- Small joining plate for a removable front bumper on a crawler; six a machine, 1,800 a year.
- Datum: the axis of an upright M8 bolt, which clamps the part flat on a mating plate.
- Its other end joins a steel face 16 mm from that axis. On four of them this is the open end of a 22 mm round tube with a 2 mm wall; on two it is the front of a 30 mm square deck tube.
- Head and nut need room for a 13 mm socket.
- If the machine pushes a tree with one side of its bumper, 8.3 kN passes through two such joints, 4.15 kN each, along the line from bolt to face.
- Rain, mud and knocks.

One shape should serve tube ends and deck alike, so I make a plain tongue with no left or right: 8 mm S235, cut by laser and welded by its straight end.

It is 24 mm wide, which spans the end of the 22 mm tube with 1 mm over on each side. The bolt hole is 9 mm, with 7.5 mm of metal beside and beyond it.

At 4.15 kN the section beside the hole carries 4,150 / (15 × 8) = 35 MPa, and the bolt presses on the hole with 4,150 / (8 × 8) = 65 MPa. The load enters at the mating face, half a thickness aside, which adds 4,150 × 4 / (15 × 8² / 6) = 104 MPa of bending. So I go no thinner than 8 mm. The free corners have a 9 mm radius, since legs and hands pass here.

Welded straight to an open tube, the ear is too weakly held: its end meets the tube only where the 2 mm wall crosses it, on two spots of 2 × 8 mm. There the same load gives 4,150 / (2 × 2 × 8) = 130 MPa, and its offset adds 4,150 × 4 / (2 × 2 × 8² / 6) = 389 MPa: 519 MPa in all, where S235 yields at 235. So I ask the designer of the bumper's tubes to cut those four ends 6 mm shorter and to close each with an S235 disc, 6 mm thick and 30 mm across, welded on with a 3 mm fillet all round. The face stays 16 mm from the bolt, and one ear still serves tubes and deck.

The ear is welded to the disc with a fillet of 3 mm leg along both 24 mm edges. The leg can't be much larger, since the mating plate ends 4 mm from the disc. The load runs level with one of these two welds, which therefore carries all of it: 4,150 / (24 × 2.1) = 82 MPa. Taken as a strip 24 mm wide on supports 20 mm apart, the disc bends at (4,150 × 20 / 4) / (24 × 6² / 6) = 144 MPa. The tube now carries the load on its whole ring, of 126 mm² and 577 mm³: 4,150 / 126 + 4,150 × 4 / 577 = 62 MPa. All three stay well below 235.

The model, in build123d:

```python
"""Bumper ear."""

import math
from functools import cache
from build123d import *

CLEAR = {3: 3.4, 4: 4.5, 5: 5.5, 6: 6.6, 8: 9, 10: 11, 12: 13.5}  # clearance holes
EAR_T, EAR_W, EAR_REACH = 8, 24, 16
CUT = Mode.SUBTRACT


def outline(*corners):
    """A face through corners (u, v), or (u, v, radius) where they are rounded."""
    ends = []
    for before, here, after in zip(corners[-1:] + corners, corners, corners[1:] + corners[:1]):
        p = Vector(*here[:2])
        a, b = (Vector(*before[:2]) - p).normalized(), (Vector(*after[:2]) - p).normalized()
        r, half = here[2] if len(here) > 2 else 0, math.radians(a.get_angle(b)) / 2
        ends.append((p + a * (r / math.tan(half)), p + (a + b).normalized() * (r / math.sin(half) - r), p + b * (r / math.tan(half))) if r else (p,))
    return joined(ends)


def joined(ends):
    """Points and three-point arcs, joined by lines into a face that looks up."""
    edges = []
    for here, after in zip(ends, ends[1:] + ends[:1]):
        edges += [Edge.make_three_point_arc(*here)] if len(here) == 3 else []
        edges += [Edge.make_line(here[-1], after[0])] if (after[0] - here[-1]).length > 1e-6 else []
    face = Face(Wire(edges))
    return face if face.normal_at().Z > 0 else -face


def prism(face, start, end, plane=Plane.XY, mode=Mode.ADD):
    """Extrudes a sketch between two heights over a plane."""
    extrude(plane.offset(min(start, end)) * face, abs(end - start), dir=plane.z_dir, mode=mode)


def holes(points, d, start, end, plane=Plane.XY):
    """Holes between two heights over a plane."""
    with Locations(*[plane.location * Pos(*p, (start + end) / 2) for p in points]):
        Cylinder(d / 2, end - start, mode=CUT)


def ear(reach):
    with BuildPart() as piece:
        prism(outline((-reach, -EAR_W / 2), (EAR_W / 2, -EAR_W / 2, 9), (EAR_W / 2, EAR_W / 2, 9), (-reach, EAR_W / 2)), 0, EAR_T)
        holes([(0, 0)], CLEAR[8], 0, EAR_T)
    return piece.part


@cache
def make_bumper_ear():
    return ear(EAR_REACH)


result = make_bumper_ear()
```
